Please design the worm's housing for a robot arm's joint gearbox; three a year.

Put the datum at the worm wheel's centre, with x along the worm. The wheel is 79.5 mm across and 14 mm wide. The worm's axis is at y = −47.5, and its thread is 23 mm across. It runs between two thrust bearings, 18 mm across, and in 12 mm flanged bushes. One bush sits in a separate motor flange at x = −30, which has a 23.95 mm spigot and four M3 screws at ±13.75 mm about the axis. The other bush is yours; the thrust face for its flange is at x = 21.

Two plates, 35 mm apart, hold the housing. Each has M4 screws at (2, −61), (−14, −61) and (25, −37.5). Round them, 6 mm locating sleeves enter 3 mm; in one of the three gearboxes only one plate has these sleeves.

The joint peaks at 70 N m, and the worm must stay in mesh. Grease has to stay in.

The peak torque becomes 70 / 0.0375 = 1,870 N along the worm, in either direction. I want one stiff block between the plates, so I mill it from 35 mm square aluminium 6061-T6 bar, 60 mm long.

A 24 mm bore, 51 mm deep, lets the worm in from the motor end. Its floor takes thrust one way, and the motor flange takes it the other. The 12 mm bush seat runs on through the 9 mm end wall and is cut in the same set-up, so both are in line.

A stepped pocket admits the wheel: 56 mm long for the first 4 mm, then 44 mm long down to 11 mm. It follows the wheel's curve and is 17 mm wide, 1.5 mm more than the wheel on each side.

The sleeve seats set the mesh. The price of this compact block is thin metal: only about 0.6 mm remains between four drill ends and the bore. One lower corner is bevelled.

CAD program (build123d, mm):

```python
"""Worm barrel."""

import math
from build123d import *

CORNER = 3.5  # corners of the wheel's pocket
PITCH = {3: 0.5, 4: 0.7, 5: 0.8, 6: 1.0}
WORM_BUSH = (10, 12, 9, 18, 1)
MODULE = 1.5
WHEEL_TEETH = 50
WORM_PITCH_D = 20
WHEEL_PITCH_D = MODULE * WHEEL_TEETH
CENTRES = (WHEEL_PITCH_D + WORM_PITCH_D) / 2
BARREL, BARREL_HALF, BARREL_BORE, BARREL_FLOOR = 35, 30, 24, 21
BARREL_SCREWS = [(2, -61), (-14, -61), (25, -37.5)]
DOWEL_D, DOWEL_DEEP, BARREL_THREAD = 6, 3, 11.1  # locating sleeves round those screws
BARREL_BEVEL, WHEEL_SLOTS, SLOT_W = (12, 7), ((56, 4), (44, 11)), 17
FLANGE_SCREW = 13.75
FLANGE_THREAD = 8
DOWN = (Align.CENTER, Align.CENTER, Align.MAX)
X, Y, Z = Vector(1, 0, 0), Vector(0, 1, 0), Vector(0, 0, 1)


def on(origin, z, x=None):
    """A place at origin whose z points along z."""
    return Location(Plane(origin, x_dir=x, z_dir=z))


def outline(corners, radius=CORNER):
    """A face through corners (x, y) or (x, y, radius), rounded."""
    points = [Vector(*c[:2]) for c in corners]
    arcs = []
    for k, (corner, p) in enumerate(zip(corners, points)):
        r = corner[2] if len(corner) > 2 else radius
        a, b = (points[k - 1] - p).normalized(), (points[(k + 1) % len(points)] - p).normalized()
        half = math.radians(a.get_angle(b)) / 2
        arcs.append((p + a * r / math.tan(half), p + (a + b).normalized() * (r / math.sin(half) - r), p + b * r / math.tan(half)))
    edges = []
    for arc, following in zip(arcs, arcs[1:] + arcs[:1]):
        if (arc[0] - arc[2]).length > 1e-6:
            edges.append(Edge.make_three_point_arc(*arc))
        if (arc[2] - following[0]).length > 1e-6:
            edges.append(Edge.make_line(arc[2], following[0]))
    return Face(Wire(edges))


def span(x0, y0, x1, y1):
    return [(x0, y0), (x1, y0), (x1, y1), (x0, y1)]


def plate(corners, thickness, radius=CORNER, z=0, mode=Mode.ADD):
    extrude(Pos(0, 0, z) * outline(corners, radius), thickness, dir=Z, mode=mode)


def holes(d, points):
    with Locations(*points):
        Hole(d / 2)


def bores(d, depth, places):
    with Locations(*places):
        Cylinder(d / 2, depth, align=DOWN, mode=Mode.SUBTRACT)


def tapped(size, depth, places):
    """Blind threads, drilled three pitches deeper."""
    bores(size, depth, places)
    bores(size - PITCH[size], depth + 3 * PITCH[size], places)


half, end, top = BARREL / 2, BARREL_HALF, BARREL / 2 - CENTRES
mouth = on((-end, -CENTRES, 0), -X, Y)
with BuildPart() as barrel:
    plate([(-end, top), (-end, top - BARREL), (BARREL_BEVEL[0], top - BARREL), (end, top - BARREL + BARREL_BEVEL[1]), (end, top)], BARREL, 0, z=-half)
    bores(BARREL_BORE, end + BARREL_FLOOR, [mouth])
    holes(WORM_BUSH[1], [mouth])
    for length, depth in WHEEL_SLOTS:
        extrude(on((0, top, 0), Y, X) * outline(span(-length / 2, -SLOT_W / 2, length / 2, SLOT_W / 2)), depth, dir=-Y, mode=Mode.SUBTRACT)
    tapped(3, FLANGE_THREAD, [mouth * Pos(a * FLANGE_SCREW, b * FLANGE_SCREW) for a in (-1, 1) for b in (-1, 1)])
    seats = [on((x, y, way * half), Z * way) for x, y in BARREL_SCREWS for way in (-1, 1)]
    tapped(4, BARREL_THREAD, seats)
    bores(DOWEL_D, DOWEL_DEEP, seats)

result = barrel.part
```
